The sweeper's suction hood is towed by links. At one of them, a pair of these parts stands on the hood and holds the link's rear pivot between them.

Datum: the top face of the 6 mm stainless plate on the hood.
- Pivot axis: level, across the vehicle, 51 mm above the datum.
- Link: a tube 30 mm high that ends 17 mm beyond the pivot and swings by 29 degrees. With the hood raised it runs forward from the pivot and 20 degrees down, over the plate's front edge 70 mm ahead; from there it only swings up. Its plastic bush is 47 mm long and needs 0.6 mm of play between the pair.
- Pivot pin: a 12 mm shoulder screw with a ground shoulder 60 mm long. Its nut is tightened against the shoulder, and the pair must not be pinched.

Each part takes 500 N along the vehicle and 250 N across it. Wet grit all day, and hosing down. Two to a vehicle, 240 a year.

The hood's plate is stainless, and the part lives in wet grit, so I cut it from stainless 304 and weld it on edge to the plate.

The pin sets the thickness. The pair stands 47.6 mm apart, and two 6 mm plates make 59.6 mm, which leaves 0.4 mm under the 60 mm shoulder. The nut can be fully tight and the link still moves.

The outline runs from an 18 mm radius round the pivot down to a 60 mm foot. Across the vehicle is the weak direction: 250 N × 51 mm = 12.8 N m on 60 × 6² / 6 = 360 mm³ gives 35 MPa. Along the vehicle it is about 7 MPa. The link's end sweeps a radius of 23 mm, well clear of the plate 51 mm below. The tightest spot is the plate's front edge: with the hood raised, the link passes it by 51 × cos 20° − 70 × sin 20° − 15 = 9 mm.

The 12.2 mm holes are finished in line after the pair is welded, so weld distortion cannot jam the pin.

The part in FreeCAD (millimetres):

```python
"""Low cheek."""

import math
import FreeCAD as App
import Part
from FreeCAD import Vector


def sin(degrees):
    return math.sin(math.radians(degrees))


def cos(degrees):
    return math.cos(math.radians(degrees))


def rounded_round(*circles):
    """The outline that wraps circles (u, v, radius), given anticlockwise."""
    normals = []
    for (u0, v0, r0), (u1, v1, r1) in zip(circles, circles[1:] + circles[:1]):
        normals.append(math.degrees(math.atan2(v1 - v0, u1 - u0) - math.acos((r0 - r1) / math.hypot(u1 - u0, v1 - v0))))
    rim = [[Vector(u + r * cos(a), v + r * sin(a), 0) for a in (start, start + (end - start) % 360 / 2, end)] for (u, v, r), start, end in zip(circles, normals[-1:] + normals, normals)]
    edges = []
    for arc, following in zip(rim, rim[1:] + rim[:1]):
        edges.append(Part.Arc(*arc).toShape())
        edges.append(Part.LineSegment(arc[-1], following[0]).toShape())
    return Part.Face(Part.Wire(edges))


def flat(sketch, thickness, *drilled):
    """A laser-cut plate, centred on its plane, with holes (diameter, spots)."""
    plate = sketch.translated(Vector(0, 0, -thickness / 2)).extrude(Vector(0, 0, thickness))
    for diameter, spots in drilled:
        for x, y in spots:
            plate = plate.cut(Part.makeCylinder(diameter / 2, thickness + 2, Vector(x, y, -thickness / 2 - 1)))
    return plate


PIVOT_HOLE = 12.2
CHEEK_T = 6
HOOD_TOP = 235
SADDLE_T = 6
NOZZLE_LINK_L = 240
NOZZLE_LINK_Z = (210, 365)
NOZZLE_RISE = 20
NOZZLE_REACH = Vector(cos(NOZZLE_RISE), 0, sin(NOZZLE_RISE)) * NOZZLE_LINK_L


def nozzle_cheek(pins):
    """It stands on the hood's plate, with a hole for each of these links. Drawn lying flat: y is the height above the plate's top face, and z runs across the vehicle."""
    heights = [z + NOZZLE_REACH.z - HOOD_TOP - SADDLE_T for z in pins]
    return flat(rounded_round((-29, 1, 1), (29, 1, 1), (0, heights[-1], 18)), CHEEK_T, (PIVOT_HOLE, [(0, z) for z in heights]))


def make_low_cheek():
    return nozzle_cheek(NOZZLE_LINK_Z[:1])


result = make_low_cheek()
Part.show(result)
```
